Closes the robot's side of a motor wheel and carries one of its two bearings. Heights from the tyre's middle plane, plus towards the robot.
- Housing: joint face at +15, bore 86 mm with 3 mm free depth, six M4 threads on a 92.5 mm circle.
- Tyre: held in place at +15, out to 105 mm across.
- Bearing: 32 mm outside, from +20 to +29. Up to 371 N across and 147 N along the axle, at up to 85 °C.
- Fixed axle: 15 mm. A retaining ring, 19.2 mm across, is fitted from outside after closing.
- Fixed wire joints inside reach +18.5, between 25 and 36 mm radius; a sensor board reaches +17, out to 38.2 mm.
- The robot's plate stands at +38.
- Splashes and dust, IP54. Visible from outside.
- 20,000 a year.

The bearing must share an axis with the housing's bore. So a spigot of 85.97 mm locates the cover in the 86 mm bore, and the screws only clamp. Spigot and bearing seat are turned in one chucking. The drum and the inside stay as cast in A380, and the cover is painted.

The bearing lies well above the joint, so the middle rises as a drum to +31, 7 mm short of the robot's plate. Its sides lean from 84 to 77.5 mm, which releases it from the die. The wall is 3 mm in the roof and 3.2 to 3.4 mm in the sides, and six ribs under the roof tie it to the bearing's boss.

The seat is 31.985 mm, a light press. A lip above it stops the bearing, and its 22 mm hole passes the retaining ring. Nothing stops the bearing from below, and a hot cover loses its grip, so the ring is bonded in as well. The bearing's own seal closes that hole. A bead of silicone, laid in the 0.5 mm chamfer at the mouth of the housing's bore before closing, seals the joint.

A flange 4 mm thick and 105 mm across holds the tyre. Countersinks keep the screw heads nearly flush.

The part in CadQuery (millimetres):

```python
"""Cover."""

import math
import cadquery as cq

FLANGE_D = 105
FLANGE_Z = 19
FLANGE_T = 4
FLANGE_EDGE_R = 0.8
JOINT_Z = FLANGE_Z - FLANGE_T
DRUM_ROOT_D = 84
DRUM_ROOT_R = 0.6
DRUM_TOP_D = 77.5
DRUM_Z = 31
DRUM_EDGE_R = 2
COVER_HOLE_D = 22
COVER_WALL = 3
COVER_LIP = 2
SPIGOT_L = 2.5
SPIGOT_PLAY = 0.03
SPIGOT_BORE = 80
COVER_BOSS_D = 38
RIBS = 6
RIB_T = 2
RIB_H = 2.5
RIB_ROOT_R = 0.8
SCREWS = 6
SCREW_CIRCLE = 92.5
SCREW_HEAD_D = 8
SCREW_HOLE_D = 4.5
COVER_BEARING = (15, 32, 9, 20.4, 27, 4.8)  # 6002-2RS, clearance C3
COVER_BEARING_Z = DRUM_Z - COVER_LIP - COVER_BEARING[2]
OUTER_RING_PRESS = 0.015  # between ISO 286 M7 and N7: the outer rings turn under their load
RING_D = 86
CAST_R = 1
CLIP_Z = COVER_BEARING_Z + COVER_BEARING[2]
LEAD_IN = 0.5


def tan(degrees):
    return math.tan(math.radians(degrees))


def outline(corners):
    """A closed sketch through (r, z) corners; a third figure rounds that corner."""
    points = [c[:2] for c in corners]
    sketch = cq.Sketch().polygon([*points, points[0]])
    for c in corners:
        if len(c) > 2:
            sketch.reset().vertices(cq.selectors.NearestToPointSelector((c[0], c[1], 0))).fillet(c[2])
    return sketch.reset()


def ribs(r0, r1, wall, height):
    """Six drafted ribs with rounded roots from r0 to r1, which stand height off the level wall."""
    up, foot = math.copysign(1, height), RIB_T / 2 + abs(height) * tan(8)
    half = [(foot + 1, wall - up / 2), (foot + 1, wall - up / 20), (foot, wall - up / 20, RIB_ROOT_R), (RIB_T / 2, wall + height)]
    section = outline([*half, *[(-c[0], *c[1:]) for c in half[::-1]]])
    rib = cq.Workplane("YZ").workplane(offset=r0).placeSketch(section).extrude(r1 - r0)
    return [rib.rotate((0, 0, 0), (0, 0, 1), (k + 0.5) * 360 / RIBS) for k in range(RIBS)]


def cover_skin():
    """The cover's faces that stay as cast: outside from the flange's edge to the hole, inside from the boss to the spigot."""
    roof = DRUM_Z - COVER_WALL
    boss = COVER_BOSS_D / 2
    outside = [(FLANGE_D / 2 - FLANGE_T * tan(3), FLANGE_Z, FLANGE_EDGE_R), (DRUM_ROOT_D / 2, FLANGE_Z, DRUM_ROOT_R), (DRUM_TOP_D / 2, DRUM_Z, DRUM_EDGE_R)]
    inside = [(boss, COVER_BEARING_Z, CAST_R), (boss + (roof - COVER_BEARING_Z) * tan(4), roof, CAST_R), (DRUM_TOP_D / 2 - COVER_WALL + 0.3, roof, CAST_R), (SPIGOT_BORE / 2 - 0.6, FLANGE_Z - 2.5, 3)]
    return outside, inside


def make_cover():
    outside, inside = cover_skin()
    seat, hole, spigot = (COVER_BEARING[1] - OUTER_RING_PRESS) / 2, COVER_HOLE_D / 2, (RING_D - SPIGOT_PLAY) / 2
    foot, relief = JOINT_Z - SPIGOT_L, COVER_BEARING[4] / 2 + 0.3
    profile = outline([
        (FLANGE_D / 2, JOINT_Z), *outside,
        (hole, DRUM_Z), (hole, CLIP_Z + 0.3), (relief, CLIP_Z + 0.3), (relief, CLIP_Z), (seat, CLIP_Z),
        (seat, COVER_BEARING_Z + LEAD_IN), (seat + LEAD_IN, COVER_BEARING_Z), *inside,
        (SPIGOT_BORE / 2, foot), (spigot - LEAD_IN, foot), (spigot, foot + LEAD_IN), (spigot, JOINT_Z)])
    cover = cq.Workplane("XZ").placeSketch(profile).revolve(360, (0, 0, 0), (0, 1, 0))
    for rib in cover_ribs():
        cover = cover.union(rib)

    flange = cq.Workplane("XY", origin=(0, 0, FLANGE_Z))
    cover = (
        cover.copyWorkplane(flange)
        .polarArray(SCREW_CIRCLE / 2, 0, 360, SCREWS)
        .cskHole(SCREW_HOLE_D, SCREW_HEAD_D, 90)
    )
    # the screw heads also need room in the fillet at the drum's root
    return (
        cover.copyWorkplane(flange)
        .polarArray(SCREW_CIRCLE / 2, 0, 360, SCREWS)
        .circle(SCREW_HEAD_D / 2)
        .cutBlind(FLANGE_T)
    )


def cover_ribs():
    return ribs(COVER_BOSS_D / 2 - 1, DRUM_TOP_D / 2 - 1, DRUM_Z - COVER_WALL, -RIB_H)


result = make_cover()
```
